A glossy black panel forms the face of a driverless truck. It lies in a shallow bed in the plastic cover and runs from the nose up over the brow to the foot of a display.

Follow the bed from its lower edge: flat for 399 mm, then a bend of 81° backwards over a 190 mm radius, then flat for 303 mm to the display's foot. The bed is 500 wide and at least 9 deep, with a 4 mm radius at its foot.

Two lamp windows, 146 x 68 with R9 corners, sit 94 either side of the middle, 305 up. A glowing strip follows the lower edge in a U. Its inner edge is 232 from the middle and 18 up, with R117 corners, and its ends reach 235 up, 246 from the middle.

The panel carries only itself. Indoors, wiped with cleaner; 200 a year.

Gloss and depth of colour point to black acrylic, and 3 mm is stiff enough on a bed that supports it all over. The bend decides how it is made. Forced cold round 190 mm, the sheet's skin would stretch by 3/(2 x 191.6), about 0.8%, for good, and acrylic under such strain crazes when cleaner reaches it. So it is laser-cut flat, warmed, and bent over a form. The laser leaves stress in the edges, which the same cleaner would craze, so the bent panel is then annealed for a few hours at 70 to 80 °C.

Everything else is gaps. The panel is 492 wide, 4 mm short of the bed on each side, which keeps it off the foot radius. Round the lamp windows it leaves 0.3 mm, and along the glowing strip 0.5. Above the strip's ends it steps out to full width. Past the bend it runs flat for 294 mm and ends 8 mm short of the display's foot, out of sight under the display.

The openings lie wholly in the flat part, well below the bend, and keep their shape. The panel is glued down with a thin film, so no screw shows.

CAD program (FreeCAD, mm):

```python
"""Nose panel. Lies on z = 0 at the chin and bends down over the brow."""

import math
import FreeCAD as App
import Part
from FreeCAD import Vector


def sin(a):
    return math.sin(math.radians(a))


def cos(a):
    return math.cos(math.radians(a))


def tan(a):
    return math.tan(math.radians(a))


def pair(points):
    """The points and their mirror images across the truck."""
    return [(s * p[0], *p[1:]) for s in SIDES for p in points]


def symmetric(half):
    """A closed outline from its right half."""
    return [*half, *[(-x, y) for x, y in reversed(half)]]


SIDES = (-1, 1)
UP = Vector(0, 0, 1)
LEFT = Vector(-1, 0, 0)
RIGHT = Vector(1, 0, 0)
DRAFT = 2.5  # sides and top taper toward the nose
FACE_Y, FACE_Z, FACE_LEAN, FACE_HALF, FACE_R, FACE_BROW, DECK_Z = -603, 523, 6.5, 250, 135, 190, 1104
BOND = 0.1
PANEL_T, PANEL_MARGIN, GUIDE_W, GUIDE_TOP = 3, 4, 14, 235
EYE_X, EYE_UP, EYE_W, EYE_H, EYE_R = 94, 305, 146, 68, 9
DISPLAY_Y = -75


def outline(points, radii=None):
    """A polygon with square corners; radii maps corners, by their number, to their rounding."""
    radii = radii or {}
    points = [Vector(x, y, 0) for x, y in points]
    n = len(points)
    arcs, starts, ends = {}, [], []
    for k, p in enumerate(points):
        r = radii.get(k, 0)
        u = (points[k - 1] - p).normalize()
        v = (points[(k + 1) % n] - p).normalize()
        starts.append(p + u * r)
        ends.append(p + v * r)
        if r:
            middle = p + (u + v) * (r * (1 - math.sqrt(0.5)))
            arcs[k] = Part.Arc(starts[k], middle, ends[k]).toShape()
    edges = []
    for k in range(n):
        if k in arcs:
            edges.append(arcs[k])
        edges.append(Part.LineSegment(ends[k], starts[(k + 1) % n]).toShape())
    return Part.Face(Part.Wire(edges))


def window(w, h, r, points):
    return [
        outline(
            [(x - w / 2, y - h / 2), (x + w / 2, y - h / 2), (x + w / 2, y + h / 2), (x - w / 2, y + h / 2)],
            {k: r for k in range(4)},
        )
        for x, y in points
    ]


FACE = App.Placement(Vector(0, FACE_Y, FACE_Z), App.Rotation(RIGHT, 90 - FACE_LEAN))
FACE_TURN = 90 - FACE_LEAN - DRAFT


def brow(y0, z0, lean, top):
    """Where a front that leans back from (y0, z0) meets a top that falls from that height."""
    z = (top + (y0 - z0 * tan(lean)) * tan(DRAFT)) / (1 - tan(lean) * tan(DRAFT))
    return y0 + (z - z0) * tan(lean), z


FACE_UP = (brow(FACE_Y, FACE_Z, FACE_LEAN, DECK_Z)[1] - FACE_Z) / cos(FACE_LEAN) - FACE_BROW * tan(FACE_TURN / 2)
BROW_AXIS = FACE.multVec(Vector(0, FACE_UP, -FACE_BROW))
PANEL_HALF = FACE_HALF - PANEL_MARGIN
PANEL_DECK = (DISPLAY_Y - BROW_AXIS.y) / cos(DRAFT)
EYES = pair([(EYE_X, EYE_UP)])


def chin(inset, top):
    """The U round the bottom of the recess."""
    half = PANEL_HALF - inset
    radius = FACE_R - PANEL_MARGIN - inset
    return outline(symmetric([(half, top), (half, PANEL_MARGIN + inset)]), {1: radius, 2: radius})


def panel_face(top):
    lower = chin(GUIDE_W + 0.5, top).extrude(UP * PANEL_T)
    upper = outline(symmetric([(PANEL_HALF, GUIDE_TOP + 0.5), (PANEL_HALF, top)])).extrude(UP * PANEL_T)
    panel = lower.fuse(upper)
    for eye in window(EYE_W + 0.6, EYE_H + 0.6, EYE_R + 0.3, EYES):
        panel = panel.cut(eye.extrude(UP * PANEL_T))
    return panel.removeSplitter()


axis = Vector(0, FACE_UP, -FACE_BROW - BOND)
face = panel_face(FACE_UP)
end = Part.Face(Part.makePolygon([
    Vector(-PANEL_HALF, FACE_UP, 0),
    Vector(PANEL_HALF, FACE_UP, 0),
    Vector(PANEL_HALF, FACE_UP, PANEL_T),
    Vector(-PANEL_HALF, FACE_UP, PANEL_T),
    Vector(-PANEL_HALF, FACE_UP, 0),
]))
bend = end.revolve(axis, LEFT, FACE_TURN)
deck = end.rotated(axis, LEFT, FACE_TURN).extrude(Vector(0, cos(FACE_TURN), -sin(FACE_TURN)) * PANEL_DECK)

result = face.fuse(bend).fuse(deck).removeSplitter()
Part.show(result)
```
